Where the flat three-core lead leaves a servo's housing, this piece keeps out rain and protects the cores from the edge. The lead has three bonded cores of Ø1.3 side by side. Measured from the lead's axis in the outer face of the 1.4 mm end wall, the opening is 6.4 mm wide and reaches from −1 mm, where a bottom cover closes it, to +0.85 mm. The case seal, an O-ring of Ø0.7 in a groove 0.52 mm deep in that cover, crosses under the opening within the thickness of the wall, and has to be pressed down there too. Outside the wall nothing may stand higher than 1.1 mm or further out than 1.5 mm, because the servo is tilted through a tight panel opening with its lead on. The lead gets pulled by hand in use. 20,000 are needed a year.

Sealing against two housing parts and three cores at once calls for rubber. I compression-mould it in nitrile round a core that forms the hole.

The neck is 6.7 × 2.0 mm in an opening of 6.4 × 1.85, so closing the housing squeezes it by 0.15 mm at the top and at each side. Underneath, it presses on the case seal, which stands 0.18 mm out of its groove: neck and seal are 2.7 mm of rubber in a height of 2.37 mm, a squeeze of 12% over the two. The hole follows the outline of the three cores, with circles of Ø1.1 for cores of Ø1.3, and grips each of them.

Two flanges, 0.8 mm thick and 8 mm wide, hold the piece in the wall when the lead is pulled. They differ because of the tilt through the panel. The inner one rises 0.8 mm above the neck. The outer one ends level with it, at 1.0 mm, and overlaps downward over the bottom cover instead. A nose of 0.4 mm supports the lead where it bends, and brings the total to 1.2 mm outside the wall.

The model, in build123d:

```python
"""Lead grommet. Its origin lies on the lead's axis, in the case's outer face."""

from build123d import *

MID_LOW_Z = 4
MID_WALL = 1.4
NOTCH_W, NOTCH_Z = 6.4, 5.85
GROMMET_LIP, GROMMET_NOSE_L, GROMMET_SQUEEZE, CORE_GRIP = 0.8, 0.4, 0.15, 0.1
GROMMET_TOP_Z = NOTCH_Z + GROMMET_SQUEEZE  # so low that the servo tilts, lead first, into a 41 x 20.5 opening in a panel of 3
CORE_D = 1.3
LEAD_Z = 5


def lead_section():
    """The grommet's hole: it follows the three bonded cores, and grips each."""
    with BuildSketch() as hole:
        with GridLocations(CORE_D, 0, 3, 1):
            Circle(CORE_D / 2 - CORE_GRIP)
        Rectangle(2 * CORE_D, CORE_D / 3)
    return hole.sketch


floor, top, width = MID_LOW_Z - LEAD_Z, GROMMET_TOP_Z - LEAD_Z, NOTCH_W + 2 * GROMMET_SQUEEZE
with BuildPart() as grommet:
    with Locations((0, 0, floor)):  # neck, which fills the notch and presses on the case seal
        Box(MID_WALL, width, top - floor, align=(Align.MAX, Align.CENTER, Align.MIN))
    for x, low, high in ((0, floor - GROMMET_LIP, top), (-MID_WALL - GROMMET_LIP, floor, top + GROMMET_LIP)):  # outer and inner flange
        with BuildSketch(Plane.YZ.offset(x)) as flange:
            with Locations((0, low)):
                Rectangle(NOTCH_W + 2 * GROMMET_LIP, high - low, align=(Align.CENTER, Align.MIN))
            fillet(flange.vertices().group_by(Axis.Y)[-1], GROMMET_LIP / 2)
        extrude(amount=GROMMET_LIP)
    with BuildSketch(Plane.YZ.offset(GROMMET_LIP)):
        SlotOverall(3 * CORE_D + 2 * GROMMET_LIP, 2 * top)
    extrude(amount=GROMMET_NOSE_L)
    with BuildSketch(Plane.YZ):
        add(lead_section())
    extrude(amount=2 * MID_WALL, both=True, mode=Mode.SUBTRACT)

result = grommet.part
```
